On a robot's forearm sits a small electronics box for the camera. Its tray is done; it lacks a top.

- Tray: 88 mm long, 82 mm wide, 27 mm high, standing on a flat plate. Its two long upper edges are chamfered 1.6 mm.
- Cable sockets fill both 82 mm wide ends. They must stay open.
- Top and long sides should look like one clean white surface.
- Fixing: four M3 inserts in the tray's top edge, 68 mm apart along its length and 69 mm across.
- The tray is a plastic print and may vary by a few tenths.
- The lid moves with the arm and must not rattle. It is opened for service. 200 a year.

Top and two sides in one surface, with both ends open: that is a channel, laser cut flat and folded twice. I use 1.52 mm 5052-H32, which bends to a 1.6 mm inner radius without cracking.

The inside is 83.2 mm wide, 0.6 mm clear of the tray on each side, which covers the print's scatter. The bend needs the tray's chamfer: a sharp corner 0.6 mm away would touch the radius before the lid sat down. The legs are 26 mm deep and stop 1 mm above the plate, so the lid rests on the tray's top edge, where the screws pull, and can't rattle on its legs.

Length is 88 mm, flush with the socket ends. The 3.4 mm holes lie 7 mm from the inside of the legs, clear of the bend. It is tumbled and powder coated white.

The model, in CadQuery:

```python
"""Box lid. A channel over the tray; z = 0 is the underside of its top."""

import cadquery as cq

CLEAR = {3: 3.4, 4: 4.5, 5: 5.5, 6: 6.6, 8: 9, 10: 11}
BOX = (88, 82, 27)
LID_T = 1.52
LID_SCREWS = [(x, y) for x in (-34, 34) for y in (-34.5, 34.5)]

LID_R, LID_HALF, LID_LEG = 1.6, BOX[1] / 2 + 0.6, BOX[2] - 1

half, leg = LID_HALF, LID_LEG
inside = (
    cq.Workplane("XY", origin=(0, 0, -leg))
    .box(BOX[0], 2 * half, leg, centered=(True, True, False))
    .edges("|X and >Z")
    .fillet(LID_R)
)
lid = (
    cq.Workplane("XY", origin=(0, 0, -leg))
    .box(BOX[0], 2 * (half + LID_T), leg + LID_T, centered=(True, True, False))
    .edges("|X and >Z")
    .fillet(LID_R + LID_T)
    .cut(inside)
    .faces(">Z")
    .workplane(origin=(0, 0, 0))
    .pushPoints(LID_SCREWS)
    .hole(CLEAR[3])
)

result = lid
```
